Cover for the aileron servo's bay in the underside of a drone's foam wing. The recess is 63 mm spanwise by 86 mm chordwise and 1 mm deep, with a ledge 2 mm wide round it. The channel for the wing's leads breaks this ledge on the inboard and outboard sides, from 8 to 40 mm aft of the front edge. The cover should lie flush and peel off when a servo needs changing.

Take the recess's inboard front corner as datum. The servo's shaft runs spanwise, 60 mm aft and 7.5 mm above the wing's underside. Its 16 mm arm points down through the cover and swings up to 45 degrees either way, with a pushrod eye 7.6 mm across on its end. Arm, eye, screw and nut together occupy 41 to 53 mm spanwise. Nothing may touch them. The only load is air at 20 m/s, with dust and sun. There are two bays per aircraft, so 1,000 a year; one drawing should do for both wings, turned over.

A flush lid in a 1 mm recess is a flat sheet 1 mm thick. ABS sheet cut by laser needs no mould, and the same blank turned over fits the other wing. Tape on the ledge holds it and lets it peel off.

The outline is 62.6 x 85.6 mm, which leaves 0.2 mm all round, with 2 mm corners.

The one real choice is the opening. At 45 degrees the arm's end has moved 11.3 mm, and the eye adds 3.8 mm, so the linkage reaches about 15 mm fore and aft of the shaft. The opening is 38 mm long and centred on the shaft, leaving nearly 4 mm at each end. Across the span it is 16 mm wide, from 39 to 55 mm, so it clears the screw's two ends by about 2 mm. Its 3 mm corner radii avoid sharp notches in the thin sheet.

The part in CadQuery (millimetres):

```python
"""Servo cover, as it lies in the left wing: x runs outboard, y aft, and z up from the cover's outer face.
The recess's inboard front corner is at x = 645, y = 100."""

import cadquery as cq

AILERON_HORN = 690
SERVO_BAY, SERVO_COVER_T = ((645, 708), (100, 186)), 1  # x and y
WING_SERVO = (160, 137.5)  # the shaft's y, and its height in the aircraft, where the wing's underside is at 130

(x0, x1), (y0, y1) = SERVO_BAY
slot = (
    cq.Workplane("XY")
    .center(AILERON_HORN + 2, WING_SERVO[0])
    .rect(16, 38)
    .extrude(SERVO_COVER_T)
    .edges("|Z")
    .fillet(3)
)
cover = (
    cq.Workplane("XY")
    .center((x0 + x1) / 2, (y0 + y1) / 2)
    .rect(x1 - x0 - 0.4, y1 - y0 - 0.4)
    .extrude(SERVO_COVER_T)
    .edges("|Z")
    .fillet(2)
    .cut(slot)
)

result = cover
```
